- Job: braces the push bar of a wheeled welding cart against the cart's front. Each cart has two; 120 a year.
- Datum: the centre line of the push bar, a level steel tube 28 mm across with a 2 mm wall. It may be drilled.
- At the other end is an upright steel plate, 80 wide, 36 high and 6 thick. The middle of its front face lies 130 mm behind the datum and 139 mm below it.
- The bar's ends are held separately at the cart's sides, so the brace works along its own length.
- Load: one person pushes or pulls with 400 N. Take all of it on one brace, which makes about 600 N along it.
- Indoors, handled daily, black like the bar.

The line from bar to plate is √(130² + 139²) = 190.3 mm long and falls at 46.9 degrees. I use steel tube, 16 mm across with a 2 mm wall, because it welds to both neighbours. Its section is 88 mm², so 600 N is only 7 MPa; size is set by handling and welding, not by strength.

The upper end is cut square and starts 8 mm from the bar's centre. It therefore passes through the bar's wall and ends inside, where the joint holds it in place for welding and no saddle has to be cut. The lower end is bevelled by 46.9 degrees to lie flat on the plate. The oval that it leaves there is 23.4 mm high, which keeps room for a weld on a plate of 36.

Two saw cuts make the whole piece. It is powder coated together with the handle.

The model, in FreeCAD:

```python
"""Handle strut. The origin is on the push bar's centre line, and z runs down the strut to the plate.

BAR_Y is counted from the cart's front, BAR_Z and BRACKET_Z from the floor.
"""

from math import atan2, degrees, radians, sin

import FreeCAD as App
import Part
from FreeCAD import Vector

SHEET = 2
BRACKET_Z = 778
BRACKET = (80, 36, 6)
BAR_Y = -134
BAR_Z = 917
STRUT = 16
STRUT_RISE = degrees(atan2(BAR_Z - BRACKET_Z, -BAR_Y + SHEET - BRACKET[2]))


def ring(inner, outer, z0, z1):
    base = Vector(0, 0, z0)
    return Part.makeCylinder(outer, z1 - z0, base).cut(Part.makeCylinder(inner, z1 - z0, base))


STRUT_LENGTH = (BAR_Z - BRACKET_Z) / sin(radians(STRUT_RISE))
STRUT_SEAT = 8  # a strut ends this far short of the tube's middle

part = ring(STRUT / 2 - SHEET, STRUT / 2, STRUT_SEAT, STRUT_LENGTH + STRUT)

# The end is cut off parallel to the plate
plate = App.Placement(Vector(0, 0, STRUT_LENGTH), App.Rotation(Vector(1, 0, 0), STRUT_RISE))
waste = Part.makeBox(4 * STRUT, 4 * STRUT, 4 * STRUT, Vector(-2 * STRUT, -2 * STRUT, 0))
part = part.cut(waste.transformed(plate.toMatrix()))

result = part
Part.show(result)
```
